The wrist of a loading arm has a toothed belt drive in an open-sided cast case. Close that side against cement dust and fingers, and keep it easy to open for belt changes.

- The case's rim is flat. Outside, it follows a band of radius 82 round two centres 286.7 apart.
- The opening inside has a radius of 61 about each centre, and bulges to 65 from the centreline near the middle.
- M6 threads in the rim: 71 either side of the centreline at both centres and halfway between them, and one on the centreline, 71 beyond the first centre.
- Screw heads inside come to within 8 mm of the rim's plane.
- Mass counts here, at the end of a 3 m arm. 60 a year.

Everything inside stays 8 mm below the rim, so the cover can be a flat plate with no pressed dome. That makes it a laser-cut part with no tooling.

I use 6061 aluminium, 4.76 mm thick. It weighs about a third of the same plate in steel, and it stays flat between screws that stand up to 143 mm apart. 

The outline follows the rim but is 3 mm smaller all round, with a radius of 79. A cast edge varies, and a smaller plate never overhangs it. It still laps the opening by 18 mm at the ends and 14 at the bulge.

Seven 6.6 mm holes match the threads. There is no hole at the second end, beyond the centre, because the rim has no thread there. The plate is painted with the arm.

A bare plate would keep fingers out but not fine cement dust, since round the second end the rim runs 223 mm from one screw to the next. So the plate gets a 2 mm bead of sealant all round its underside, 13 mm in from the edge, before it goes on. There the bead lies inside the screw holes and still meets the rim at the bulge. The sealant is a silane-modified polymer, because silicone would spoil the arm's paint. The screws squeeze the bead flat, and it spreads out past them. So the rim is wiped thinly with grease first, as far out as the plate reaches but not in the threads. Then the sealant sticks to the plate alone and the cover still lifts off for a belt change. A torn bead is renewed.

The model, in FreeCAD:

```python
"""Belt cover."""

import FreeCAD as App
import Part
from FreeCAD import Vector

CLEAR = {3: 3.4, 4: 4.5, 5: 5.5, 6: 6.6, 8: 9, 10: 11, 12: 13.5, 16: 17.5, 20: 22}  # ISO 273
SKIN = 4.76
BELT_SPAN = 286.7
BELT_CASE = [(0, 0, 82), (-BELT_SPAN, 0, 82)]
BELT_COVER_SCREWS = [(71, 0), *[(-k * BELT_SPAN / 2, s * 71) for k in range(3) for s in (1, -1)]]


def wrap(circles, less=0):
    """The outline of a band laid round two equal circles (x, y, r), the right one first and level with the left."""
    (xa, y, r), (xb, _, _) = circles
    r -= less
    edges = [
        Part.Arc(Vector(xa, y - r, 0), Vector(xa + r, y, 0), Vector(xa, y + r, 0)).toShape(),
        Part.LineSegment(Vector(xa, y + r, 0), Vector(xb, y + r, 0)).toShape(),
        Part.Arc(Vector(xb, y + r, 0), Vector(xb - r, y, 0), Vector(xb, y - r, 0)).toShape(),
        Part.LineSegment(Vector(xb, y - r, 0), Vector(xa, y - r, 0)).toShape(),
    ]
    return Part.Face(Part.Wire(edges))


# Fitted with a 2 mm bead of silicone-free sealant on z = 0, 13 in from the edge
cover = wrap(BELT_CASE, 3).extrude(Vector(0, 0, SKIN))
holes = [Part.makeCylinder(CLEAR[6] / 2, SKIN + 2, Vector(x, y, -1)) for x, y in BELT_COVER_SCREWS]
cover = cover.cut(holes)

result = cover
Part.show(result)
```
